- Spacer between the two main plates of a small quadcopter, one near each corner of its body.
- Holds the plates 15 mm apart, face to face.
- An M2 x 6 screw enters from each end, through a 2 mm plate below and a 1.5 mm plate above.
- At the tail, a soft mount with 3.6 mm bores slides down over two of these.
- Propeller tips sweep past 4.7 mm from the axis of the rear ones.
- Flight loads are about 2 N; crashes knock the plates sideways.
- Outdoor use, wet grass included. 20,000 a year.

The 3.6 mm bore that slides over it settles the diameter: 3.5 mm, straight from end to end. That leaves 2.9 mm to the propeller tips.

I turn it from 6061-T6 bar and anodise it black against wet grass. A moulded plastic post would be lighter, but with M2 threads only 0.75 mm of wall is left round them, too little for plastic in a sideways knock.

A 1.6 mm core hole runs right through and is tapped M2 for 6 mm from each end. The screws reach 4 mm in at the bottom and 4.5 mm at the top, at least two diameters, and can't run out of thread before their heads seat. A 0.15 mm chamfer on the outer edges takes off the burr and starts the post into the soft mount. Both ends are alike.

CAD program (OpenSCAD, mm):

```openscad
// Post.

$fn = 96;

M2 = 2;
M2_CORE = 1.6;
LEAD_IN = 0.15;
POST_D = 3.5;
POST_H = 15;
POST_THREAD = 6;
eps = 0.01;

module chamfered_cylinder(d, h, c) {
    hull() {
        cylinder(d = d - 2 * c, h = h);
        translate([0, 0, c])
            cylinder(d = d, h = h - 2 * c);
    }
}

module post() {
    difference() {
        chamfered_cylinder(POST_D, POST_H, LEAD_IN);
        translate([0, 0, -eps])
            cylinder(d = M2_CORE, h = POST_H + 2 * eps);
        for (z = [-eps, POST_H - POST_THREAD])
            translate([0, 0, z])
                cylinder(d = M2, h = POST_THREAD + eps);
    }
}

post();
```
